A robot's column turns slightly more than once round. A striker on it pushes this part along a T-slot until a crush tube on the part meets the slot's end.

Datum: centre of the slot's floor; x outward, y along the slot, z up; mm.

- Slot: 58 wide, 58 deep, 242 long; undercut 82 × 14. Entry from above at the middle, 82 × 62.
- Lid: z 58 to 66, with an opening from x −30 to 18.
- Striker: underside at z 74, outer end at x 16. Its flank leans 8° to x as a tube touches and about 4° halfway through a crash, with its inner end ahead.
- Parts pass overhead at z 88.
- Two tubes, 35 diameter and 55 long, axes at z 38, pointing both ways along y; they touch at 52 of travel.
- Crash, once: 240 kN from the striker.
- 1,200 a year.

The striker pushes about 41 mm above the tubes' axis, so the slide wants to tip. A foot of 81.6 × 60 × 13.6 mm in the undercut holds it down, with 0.4 mm of play.

The post is 57 × 36 mm. Seats for the tubes, 35.2 across and 4 deep, leave 28 mm between them, which sets the 52 mm of travel. At that level the crash bends the post to roughly 240,000 × 41.5 / 8,290 = 1,200 MPa. 42CrMo4 is therefore hardened to 44 HRC; in its usual tempered state, near 30 HRC, it would give way.

Above the post a collar rises through the lid to z 72, 2 mm under the striker. The dog goes on to 85 and overlaps the striker by 11 mm. It is 44 mm long, and its flanks lean 6.5°, between the striker's two angles, so that they meet nearly flat.

The slide is milled all over from bar and blackened.

CAD program (CadQuery, mm):

```python
"""Stop slide."""

import cadquery as cq

SLOT = (58, 242, 58)
T_SLOT = (82, 14)
SLIDE_PLAY = 0.4
SLIDE_FOOT, SLIDE_POST = (T_SLOT[0] - SLIDE_PLAY, 60, T_SLOT[1] - SLIDE_PLAY), (SLOT[0] - 1, 36, SLOT[2] - 1)  # width, length, top
DOG, DOG_TOP = [(16, 11), (-28, 6), (-28, -6), (16, -11)], 85  # its flanks lean 6.5 degrees, between the striker's angles as a tube touches and halfway through a crash; parts pass over it at 88
COLLAR, COLLAR_TOP = [(16, 18), (-28, 18), (-28, -18), (16, -18)], 72  # carries the dog up through the lid
CRUSH_SEAT = (35.2, 4)
CRUSH_Z = 38
CORNER = 11


def make_stop_slide():
    foot = cq.Workplane("XY").rect(*SLIDE_FOOT[:2]).extrude(SLIDE_FOOT[2]).edges("|Z").fillet(CORNER)
    post = cq.Workplane("XY").rect(*SLIDE_POST[:2]).extrude(SLIDE_POST[2]).edges("|Z").fillet(2)
    collar = cq.Workplane("XY").polyline(COLLAR).close().extrude(COLLAR_TOP).edges("|Z").fillet(2)
    dog = cq.Workplane("XY").polyline(DOG).close().extrude(DOG_TOP).edges("|Z").fillet(2)
    slide = foot.union(post).union(collar).union(dog)

    # tube seats
    d, depth = CRUSH_SEAT
    seat = (
        cq.Workplane("XZ", origin=(0, 0, CRUSH_Z))
        .workplane(offset=SLIDE_POST[1] / 2 - depth)
        .circle(d / 2)
        .extrude(depth + 1)
    )
    return slide.cut(seat).cut(seat.mirror("XZ"))


result = make_stop_slide()
```
